1,000 a year are needed of this support for one end of a plotter's rocking cradle. It also carries a spring, a lift servo and the cradle's end stop. Positions are from the rocking axis, 16 mm above the board.

- Pivot: a flanged ball bearing, 7 mm outside, 3 mm wide, flange 8.1 × 0.8 mm, pressed in from outside. A 0.3 mm shim separates it from the cradle's flap.
- Two M3 threads in the board: 18 mm behind and 0.5 mm ahead, 10 mm outboard of the flap's outer face. That face varies by up to 0.5 mm as folded.
- Spring screw, M3: 11.8 mm ahead, 9.5 mm below.
- The lift servo's plate stands outside on two M3 spacers, 11 mm behind the axis, one 3 mm above and one 6 mm below.
- The flap sweeps across the upper spacer's screw. The lower screw's head sits in a slot of the flap and stops the cradle, with up to 43 N if the servo stalls.

The flap's position varies, so this support has to adjust to it. It is folded from 2 mm 5052, and its foot has two slots, 4.2 × 3.2 mm, lying across the cheek. An M3 screw has 0.6 mm each way in them, enough for the 0.5 mm of variation. The support slides up to the cradle and is tightened there, before the lift servo goes on and covers the rear screw.

The bearing seat is reamed and opens to the outside. In a 2 mm sheet the bearing stands 0.2 mm proud, and with the shim the flap has 0.5 mm of clearance. No screw head fits in that gap, so the upper spacer hole is countersunk to 5.8 mm.

The stop screw passes a close 3.1 mm hole. At 43 N its pressure on the sheet is 43 / (3 × 2) = 7 MPa, which is low for aluminium.

The spring's hole is tapped in the forward toe. A rear wing on the foot carries the slot 18 mm behind the axis.

The model, in build123d:

```python
"""Far cheek, from the rocking axis: x forward, y up, z from the outer face toward the cradle."""

import math
from functools import cache
from build123d import *

SHEET, BEND_R = 2, 2
BEND_OUT = BEND_R + SHEET
BEND_K = 0.38
NEUTRAL_R = BEND_R + BEND_K * SHEET
BEND_SLOT_L, BEND_SLOT_W, BEND_SLOT_X = 10.5, 4.5, -5.5  # a slot as wide as each bend eases it
M3 = 3
M3_CLOSE = 3.1
M3_CLEAR = 3.4
BEARING_D = 7
SEAT_D = BEARING_D - 0.012
LEAD_IN = 0.3
BASE_T = 5
PIVOT_Z = 21
FOOT_Y = BASE_T - PIVOT_Z
BEND_Y = FOOT_Y + BEND_OUT
BOSS_R = 6
RELIEF_X = 4.5
NOTCH_W = 3.2
TOE_X = 15
TOE_Y = -13.5
FAR_CHEEK_REAR = -16.5
FAR_CHEEK_TOP = 6.5
FOOT_L, FOOT_HOLE = 11.6, 3.2  # from the cheek's face
FAR_FOOT = [(-18, 7.5), (0.5, 7.5)]  # a 6.35 bit passes the spacers and the tilt screw's head
FAR_FOOT_REAR, FOOT_SLOT = -22, 4.2  # slots across set this cheek to the cradle as bent
SPACER_HOLES = [(-11, 3), (-11, -6)]
SUNK_SCREW, STOP_SCREW = SPACER_HOLES  # from inside the far cheek; the lower one's head is the cradle's stop
SINK_D = 5.8
SPRING_FOOT = (11.8, -9.5)


def rounded(*corners):
    """An outline through corners (x, y), or (x, y, radius) where they are rounded."""
    with BuildSketch() as outline:
        with BuildLine():
            Polyline(*[corner[:2] for corner in corners], close=True)
        make_face()
        for x, y, radius in (corner for corner in corners if len(corner) == 3):
            fillet(outline.vertices().sort_by_distance((x, y, 0))[0], radius)
    face = outline.face()
    return Sketch([face if face.normal_at().Z > 0 else -face])


def slotted_bend(x0, x1):
    """A quarter bend about the x axis, from +y to +z, with its slot."""
    spread = math.tan(BEND_SLOT_W / 2 / NEUTRAL_R)
    diagonal = Plane(origin=(BEND_SLOT_X, 0, 0), x_dir=(1, 0, 0), z_dir=(0, 1, 1))
    with BuildPart() as bend:
        with BuildSketch(Plane.XY):
            with Locations((x0, BEND_R)):
                Rectangle(x1 - x0, SHEET, align=Align.MIN)
        revolve(axis=Axis.X, revolution_arc=90)
        for reach in (BEND_R / 2, BEND_OUT + 1):
            with BuildSketch(diagonal.offset(reach)):
                straight, half = (BEND_SLOT_L - BEND_SLOT_W) / 2, reach * spread
                with BuildLine():
                    for side in (-1, 1):
                        Line((-straight, side * half), (straight, side * half))
                        waist = side * (straight + 2 / 3 * BEND_SLOT_W)
                        Bezier((side * straight, -half), (waist, -0.8 * half), (waist, 0.8 * half), (side * straight, half))
                make_face()
        loft(ruled=True, mode=Mode.SUBTRACT)
    return bend.part


RELIEF = [(RELIEF_X + NOTCH_W, TOE_Y, 1), (RELIEF_X + NOTCH_W, BEND_Y + 1.5, 1.1), (RELIEF_X, BEND_Y + 1.5, 1.1)]


def far_cheek_outline():
    toe = SPRING_FOOT[1] + 3.5
    return rounded((FAR_CHEEK_REAR, BEND_Y), (FAR_CHEEK_REAR, FAR_CHEEK_TOP - 2.5, 1), (FAR_CHEEK_REAR + 2.5, FAR_CHEEK_TOP, 1),
                   (BOSS_R, FAR_CHEEK_TOP, BOSS_R), (BOSS_R, toe, 1.5), (TOE_X + 0.3, toe, 3.4), (TOE_X + 0.3, TOE_Y, 3.4),
                   *RELIEF, (RELIEF_X, BEND_Y))


def far_foot_outline():
    """From the end of the bend toward -y, with a wing that reaches back under the lift servo."""
    end = BEND_R - FOOT_L
    with BuildSketch() as outline:
        add(rounded((FAR_CHEEK_REAR, 0), (RELIEF_X, 0), (RELIEF_X, end, 2), (FAR_FOOT_REAR, end, 2), (FAR_FOOT_REAR, -1.2, 2),
                    (FAR_CHEEK_REAR, -1.2, 1)))
        with Locations(*[(x, BEND_R - y) for x, y in FAR_FOOT]):
            SlotOverall(FOOT_SLOT, FOOT_HOLE, rotation=90, mode=Mode.SUBTRACT)
    return outline.sketch


def cheek(outline, rear, foot, entry):
    """An upright with the seat of a tilt bearing, which enters at z = entry, and a foot bent toward -z."""
    with BuildPart() as part:
        extrude(outline, SHEET)
        with Locations(Pos(0, BEND_Y, -BEND_R) * Rot(90, 0, 0)):
            add(slotted_bend(rear, RELIEF_X))
        with BuildSketch(Plane(origin=(0, FOOT_Y + SHEET, -BEND_R), x_dir=(1, 0, 0), z_dir=(0, -1, 0))):
            add(foot)
        extrude(amount=SHEET)
        with Locations(Plane.XY.offset(SHEET) if entry else Plane.XY.reverse()):
            CounterSinkHole(SEAT_D / 2, SEAT_D / 2 + LEAD_IN, SHEET, 90)
    return part.part


@cache
def make_far_cheek():
    with BuildPart() as far:
        add(cheek(far_cheek_outline(), FAR_CHEEK_REAR, far_foot_outline(), 0))
        with Locations((*SPRING_FOOT, SHEET)):
            Hole(M3 / 2, SHEET)
        with Locations((*SUNK_SCREW, SHEET)):
            CounterSinkHole(M3_CLEAR / 2, SINK_D / 2, SHEET, 90)
        with Locations((*STOP_SCREW, SHEET)):
            Hole(M3_CLOSE / 2, SHEET)
    return far.part


result = make_far_cheek()
```
